On each side of a robot's wrist a cast cover is screwed to the housing, and the joint must keep out dust and splashes to IP54, with traces of grease inside. The housing's rim is a slot shape, two half circles of 72 mm radius with centres 210 mm apart, and it is 12 mm wide all round. Twelve M4 screws pass through on a line 6 mm inside the edge: four round each end, at 60° steps, and two on each straight side, 70 mm apart. On one side of the wrist a 6 mm hole for the joint's zeroing pin also opens in the rim, on the same line, midway between two screws of one end. It leads outside, and the pin is used with the cover off. Each wrist needs two seals, 800 a year.

Both faces are milled flat, so a flat sheet gasket seals them and needs no groove in either casting. Nitrile rubber resists the grease. I use 1 mm sheet, which the screws squeeze to about 0.85 mm.

The gasket covers the rim as a closed band. Its outer edge is cut 0.3 mm inside the housing's, and its inner edge follows the rim's. That makes the band 11.7 mm wide. Rubber keeps its volume, so at 0.85 mm thick the band spreads to about 13.8 mm, 1 mm more on each side, and up to 0.7 mm of it shows round the joint. That does the seal no harm, so I leave it.

The twelve holes are 4.5 mm, loose on M4, and leave about 3.5 mm of rubber on either side. They also hold the gasket in place while the cover goes on. The gasket has no hole for the zeroing pin, so it shuts the one in the rim, with about 3 mm of rubber on either side. The shape is the same on both sides of the wrist, so one steel-rule die cuts all 800.

The model, in CadQuery:

```python
"""Wrist gasket."""

import math
import cadquery as cq

CLEARANCE = {3: 3.4, 4: 4.5, 5: 5.5, 6: 6.6, 8: 9, 10: 11, 12: 13.5, 16: 20}


def polar(r, angle):
    return r * math.cos(math.radians(angle)), r * math.sin(math.radians(angle))


def corners(w, h, u=0, v=0):
    return [(u + i * w / 2, v + j * h / 2) for i, j in ((1, 1), (-1, 1), (-1, -1), (1, -1))]


GASKET = 1
FORK_R = 72
FORK_RIM = 12
J5_CENTRES = 210
FORK_COVER_SPOTS = ([polar(FORK_R - 6, a) for a in (-90, -30, 30, 90)] + [(u - J5_CENTRES, v) for u, v in (polar(FORK_R - 6, a) for a in (90, 150, 210, 270))]
                    + corners(J5_CENTRES / 3, 2 * (FORK_R - 6), -J5_CENTRES / 2))


def fork_outline(by=0):
    d = 2 * (FORK_R - by)
    return cq.Workplane("XY").center(-J5_CENTRES / 2, 0).slot2D(J5_CENTRES + d, d)


outside = fork_outline(0.3).extrude(GASKET)
window = fork_outline(FORK_RIM).extrude(GASKET)
spots = cq.Workplane("XY").pushPoints(FORK_COVER_SPOTS).circle(CLEARANCE[4] / 2).extrude(GASKET)

result = outside.cut(window).cut(spots)
```
